Please draw the piston that goes on each end of a gear rack: two per actuator, 6,000 a year. Measure from the rack's shoulder, outward.

Beyond that shoulder (12.66 across, with a 0.5 corner radius) the rack has a 7.96 stub 10 long, cross-drilled for a 3 × 16 roll pin at 5. The cylinder's bore is 19.05. The rack runs in its own support, and friction must be low. The piston carries a U-cup of 12.7 × 19.05 × 3.2 and a split, flexible magnet ring of 18.3 × 12.7 × 4. A steel rod, 6.29 across, meets its outer end at 27.0 on the axis and must touch metal. Round that contact sits a rubber ring of 15.9 × 8.7 × 3.5, which hits the cylinder head, at 30.45 when the rack is centred, and mustn't come loose. Air pushes with 294 N at 10.3 bar.

Low friction settles the diameter. The rack already has its own support, so the piston is 18.6 across, 0.22 clear of the bore all round, and only the U-cup rubs. It is turned from 6061 in two set-ups.

An 8.0 socket takes the rack's stub, with a 0.6 chamfer to clear the radius at its shoulder. Air presses the piston onto that shoulder, so the roll pin carries little. The pin's ends sit 1.3 below the surface, away from the tube.

The magnet groove starts at 11 and the U-cup groove at 17.2. Both have a 12.7 floor; the magnet's groove leaves 2.35 of wall where it reaches over the socket.

The body ends at 24.5, and a 9 mm boss reaches 27.0 to meet the rod. A 9.6 barb at its tip keeps the rubber ring on. The ring stands 1 mm past the boss, so rubber reaches the head first.

CAD program (CadQuery, mm):

```python
"""Rack piston."""

from math import radians, tan
import cadquery as cq

DRILL_POINT = 140
BORE = 19.05  # 3/4 inch
SOCKET_D = 8
SOCKET_DEPTH = 11.5
SOCKET_CHAMFER = 0.6
ROLL_PIN_D = 3
ROLL_PIN_AT = 5
PISTON_CHAMFER, PISTON_LAND = 0.5, 3.5
RACK_PISTON_D, RACK_PISTON_L = 18.6, 24.5  # the rack carries it, and only its U-cup touches the tube
GROOVE_D = 12.7
CUP_GROOVE_W = 3.8
MAGNET_GROOVE_W = 4.2
MAGNET_AT = 11
BOSS_D, BOSS_H, BARB_D, BARB_H = 9, 2.5, 9.6, 0.8  # the stop rod bears on the boss, metal on metal


def point_length(d):
    return d / 2 / tan(radians(DRILL_POINT / 2))


def ring(outer, inner, width, z=0):
    """A plain ring from z upward: a washer, or a groove's room."""
    return cq.Workplane("XY", origin=(0, 0, z)).circle(outer / 2).circle(inner / 2).extrude(width)


def piston(d, length):
    """The piston's plain body, with the U-cup's groove near its outer end."""
    return (
        cq.Workplane("XY")
        .circle(d / 2)
        .extrude(length)
        .faces("<Z or >Z")
        .edges()
        .chamfer(PISTON_CHAMFER)
        .cut(ring(BORE, GROOVE_D, CUP_GROOVE_W, length - PISTON_LAND - CUP_GROOVE_W))
    )


body = piston(RACK_PISTON_D, RACK_PISTON_L)
body = body.cut(ring(BORE, GROOVE_D, MAGNET_GROOVE_W, MAGNET_AT))

# Boss, with a barb that keeps the bumper ring on
boss = cq.Workplane("XY", origin=(0, 0, RACK_PISTON_L)).circle(BOSS_D / 2).extrude(BOSS_H)
barb = (
    cq.Workplane("XY", origin=(0, 0, RACK_PISTON_L + BOSS_H - BARB_H))
    .circle(BARB_D / 2)
    .extrude(BARB_H)
    .faces(">Z")
    .edges()
    .chamfer(PISTON_CHAMFER)
)
body = body.union(boss.intersect(cq.Workplane("XY", origin=(0, 0, RACK_PISTON_L)).circle(BOSS_D / 2).extrude(BOSS_H - BARB_H))).union(barb)

# Socket for the rack
socket = cq.Workplane("XY").circle(SOCKET_D / 2).extrude(SOCKET_DEPTH)
drill_point = cq.Solid.makeCone(
    SOCKET_D / 2, 0, point_length(SOCKET_D), pnt=cq.Vector(0, 0, SOCKET_DEPTH)
)
body = body.cut(socket.union(cq.Workplane(obj=drill_point)))
body = body.faces("<Z").edges(cq.selectors.RadiusNthSelector(0)).chamfer(SOCKET_CHAMFER)
roll_pin = (
    cq.Workplane("YZ", origin=(0, 0, ROLL_PIN_AT))
    .circle(ROLL_PIN_D / 2)
    .extrude(RACK_PISTON_D, both=True)
)
body = body.cut(roll_pin)

result = body
```
